We need a sliding seal for the needle chamber of a single-use drug injector. Take the chamber's floor as zero.

The chamber is PP, 5.2 mm across at the floor and 5.4 mm at 9.8 mm, where the underside of a rubber membrane closes it. The floor has a 2.2 mm hole. The seal goes in from the membrane's end, before the membrane does.

A 1.3 mm steel needle enters through the hole at assembly, point first, and rests with its point at 8 mm. In use it slides 21 mm forward and back. The seal has to hold 3 bar in the chamber, stay put while the needle drags on it either way, and leave the point free at rest. Expect traces of drugs with ethanol, and two years in store. Quantity: 10 million a year.

Silicone keeps its squeeze in store and, with a film of oil on the needle, slides with little force. It is pressed and cured in a shut mould, which leaves no gate mark on a sealing face.

The sealing band is 2.5 mm tall and 5.6 mm across when free, with a 1.05 mm bore. Between needle and chamber its wall is squeezed from 2.28 to about 1.96 mm, or 14%. At 3 bar the chamber pushes it onto the floor with 0.3 x 21 = 6 N, and the floor backs it.

The advancing needle drags the other way. A tubular spacer therefore rises from the band to 9.8 mm, where the membrane stops it. It is 5.0 mm outside, clear of the wall, and its room, at least 2.6 mm wide, leaves the point free.

A funnel at the foot, 2.45 mm wide when free, leads the point into the bore.

CAD program (OpenSCAD, mm):

```openscad
// Piston seal.

$fn = 96;

SEAT = 37.3;
SEAL_SEAT_R = 2.6;
SEAL_FLOOR = 27.5;
SEAL_BAND = 2.5;
SEAL_SQUEEZE = 0.2;
SEAL_BORE = 1.05;
SEAL_FUNNEL = 0.7;
SEAL_EDGE = 0.4;
SPACER_WALL = 1.2;

seal_r = SEAL_SEAT_R + SEAL_SQUEEZE;
bore_r = SEAL_BORE / 2;
room_r = SEAL_SEAT_R - SPACER_WALL;

module section() {
    polygon([
        [bore_r, SEAL_FUNNEL],
        [bore_r + SEAL_FUNNEL, 0],
        [seal_r - SEAL_EDGE, 0],
        [seal_r, SEAL_EDGE],
        [seal_r, SEAL_BAND],
        [SEAL_SEAT_R - 0.1, SEAL_BAND + SEAL_EDGE],
        [SEAL_SEAT_R - 0.1, SEAT - SEAL_FLOOR],
        [room_r, SEAT - SEAL_FLOOR],
        [room_r - 0.1, SEAL_BAND + SEAL_FUNNEL],
        [bore_r, SEAL_BAND]
    ]);
}

module seal() {
    rotate_extrude() section();
}

seal();
```
